- Bottom plate of a metal cage for 2 × 4 SFP modules. It closes the four lower ports and goes on last, from below, before the cage is pressed onto its circuit board.
- Datum: board surface, middle of the cage's mouth; depths run inward; mm.
- Side walls: outer faces at x ±28.625. At depths 14 and 29 they have notches 6.7 wide and 0.625 high at the bottom, and above each a barb 4 wide, rooted at height 1.4, 1.2 long, leaning out 40° and pointing up.
- Three inner walls, 0.25 thick, at x 0 and ±14.25. Each has a tab 3 long at depth 3 and pins 1.15 wide at depths 10 and 34, all passing down through this plate.
- The ports need 8.95 of clear height under a plate at height 9.2.
- The connectors' faces are at depth 38.4.
- It must conduct, to shield the ports.
- 36,000 a year.

Between the board and the ports' 8.95 mm of clear height only 0.25 mm is left, so that is the strip's thickness. I choose nickel silver: it is springy enough for snap ears as tall as these, and conducts without plating. A progressive die pierces it and bends the ears.

The plate ends at depth 38.4, where the connectors begin. Nine slits, 0.33 mm wide, let the inner walls' tabs and pins through and hold those walls upright.

Two ears a side, 6.5 mm wide, pass out through the notches and turn up against the outside of the cage walls, to height 7.3. Each has a 4.4 mm long window for its barb, from height 1.1 to 6.1. As the plate is pushed up, the ear's top bar must ride over the barb and spring in behind it. With the barbs of the brief it can't: their tips stand 0.74 mm out from the wall, and a bar that hooks behind them has its lower edge only 1.8 mm above the plate. Bending that far strains the ear by 1.5 × 0.25 × 0.74 / 1.8² = 9%, while hard nickel silver springs back from about 0.4%, so the ear would stay bent outward. The inner walls hold the plate down, so it can bow to help only in the outer ports, over 14 mm. Even if it took the whole bend there, it would be strained by 1.5 × 0.25 × (0.74 / 1.8) / 14 = 1.1% and stay bent itself. So I ask the cage's designer to root the barbs at height 4.85 and lean them out only 12°, which puts their tips 0.25 mm out, and I draw the ears to suit. Taken over the window's 5 mm alone, the strain is then 1.5 × 0.25 × 0.25 / 5² = 0.38%. Ears this tall don't catch on the brief's barbs, so plate and cage must change together. If the plate is pulled down, the bar lands on the barb's end. No tool or solder is needed.

The model, in FreeCAD:

```python
"""SFP floor."""

import FreeCAD as App
import Part
from FreeCAD import Vector

CAGE_T = 0.25
PIN_W = 1.15
columns, w, plug_at = 4, 14, 38.4
pitch = w + CAGE_T
half = columns * pitch / 2  # to the middle of a side wall
ports = [(i + 0.5) * pitch - half for i in range(columns)]
walls = [x + pitch / 2 for x in ports[:-1]]
pins = (10, 34)
PARTITION_TABS = (3, 26, 52)
TAB_L = 3
SLIT = CAGE_T + 0.08
FLOOR_EARS, FLOOR_EAR_W, FLOOR_BARB_Z = (14, 29), 6.5, 4.85  # the barbs' roots, as asked of the cage's designer
BARB_W = 4
BARB_HOOK = 1.25  # from a barb's root to the ear's bar, just above the barb's end


def block(width, length, height, x=0, y=0, z=0):
    """Box centred on x and y, standing on z."""
    return Part.makeBox(width, length, height, Vector(x - width / 2, y - length / 2, z))


def rounded(width, length, height, z, r):
    """Block with its two bottom edges along y rounded."""
    body = block(width, length, height, z=z)
    edges = [
        e for e in body.Edges
        if abs(e.CenterOfMass.z - z) < 1e-6 and abs(e.CenterOfMass.y) < 1e-6
    ]
    return body.makeFillet(r, edges)


def folded(width, length, height, t=CAGE_T, r=CAGE_T):
    """Sheet bent up at both ends, width over the outside, centred on y."""
    outside = rounded(width, length, height, 0, r + t)
    inside = rounded(width - 2 * t, length + 2, height, t, r)
    return outside.cut(inside)


x, hook = half + CAGE_T, FLOOR_BARB_Z + BARB_HOOK

floor = block(2 * (half - CAGE_T), plug_at, CAGE_T, y=-plug_at / 2)
for y, length in ((PARTITION_TABS[0], TAB_L), *[(y, PIN_W) for y in pins]):
    for wall in walls:
        floor = floor.cut(block(SLIT, length + 0.1, CAGE_T + 2, wall, -y, -1))

ear = folded(2 * x + CAGE_T, FLOOR_EAR_W, hook + 1.2)
barb_windows = block(2 * (x + 1), BARB_W + 0.4, hook - 1.1, z=1.1)
ear = ear.cut(barb_windows)
floor = floor.multiFuse([ear.translated(Vector(0, -y, 0)) for y in FLOOR_EARS])

result = floor.removeSplitter()
Part.show(result)
```
